On an ironworker's flat shear, a hand screw drives a hold-down plate at 45 degrees onto the stock. This part is the screw's fixed nut, on the front face of a welded steel frame. Datum: the point where the screw's axis crosses the raised plate's upper edge, which is square to the axis.
- Screw: M24 x 3, its axis parallel to the frame's face and 40.5 mm in front of it.
- Travel: 51 mm. With the plate raised, full thread starts 1.6 mm above the datum. With it lowered, the screw's grip comes down to 91.6 mm above the datum.
- The nut must stay on full thread throughout and touch neither plate nor grip, nor the angle shear's hold-down. That one stands 40 to 65 mm in front of the frame's face, over the nut; its lower edge is level and, measured plumb, 54.5 mm higher than the datum.
- The stock's lift during a cut comes back along the screw. Its size is unknown, so state the stress for each 10 kN.
- Indoors, with scale and dust; 300 a year.

The job is a fixed thread that stands 40.5 mm off the frame and can be welded there. I drew a piece of 45 mm square bar in S235, sawn to 63 mm, drilled and tapped, with no outside machining. It welds readily and is painted with the frame. The angle shear's hold-down limits the size: the block's top corner clears it by 3.2 mm, and 50 mm bar on the same centre would strike it by 0.4 mm. A 48 mm block would still clear it, by 1.1 mm, but that is not a usual stock size and would have to be milled from a larger bar.

The thread runs through the full 45 mm, nearly two screw diameters or 15 turns. I place the block from 5.1 to 50.1 mm above the datum. That clears the raised plate by 5.1 mm, and leaves 41.5 mm under the grip when the plate is fully down. The screw's full thread covers the nut at both ends of the travel.

The load bends the block at its weld. For each 10 kN that is 10,000 x 40.5 / (45³ / 6) = 27 N/mm², to be set against S235's yield of 215 N/mm² at this thickness once the lift has been measured. A fillet weld all round with a 6 mm throat is stressed about as much as the 45 mm bar; a thinner one is stressed more.

CAD program (OpenSCAD, mm):

```openscad
// Screw block. The origin is the middle of the thread, on the screw's axis,
// 27.6 mm above the datum; z runs up the screw and x toward the frame.

$fn = 96;

GAP_Y = 35;
PLATE_T = 50;
FACE_Y = GAP_Y + PLATE_T;
HOLD_Y = -113;
HOLD_T = 25;
HOLD_BLOCK_W = 45;
HAND_THREAD = 24;
HOLD_NUT_Y = HOLD_Y - HOLD_T / 2;

eps = 0.01;
half = HOLD_BLOCK_W / 2;

module block(x0, x1, y0, y1, z0, z1) {
    translate([x0, y0, z0])
        cube([x1 - x0, y1 - y0, z1 - z0]);
}

module disc(diameter, z0, z1) {
    translate([0, 0, z0])
        cylinder(d = diameter, h = z1 - z0);
}

difference() {
    block(-half, -FACE_Y - HOLD_NUT_Y, -half, half, -half, half);
    disc(HAND_THREAD, -half - eps, half + eps);
}
```
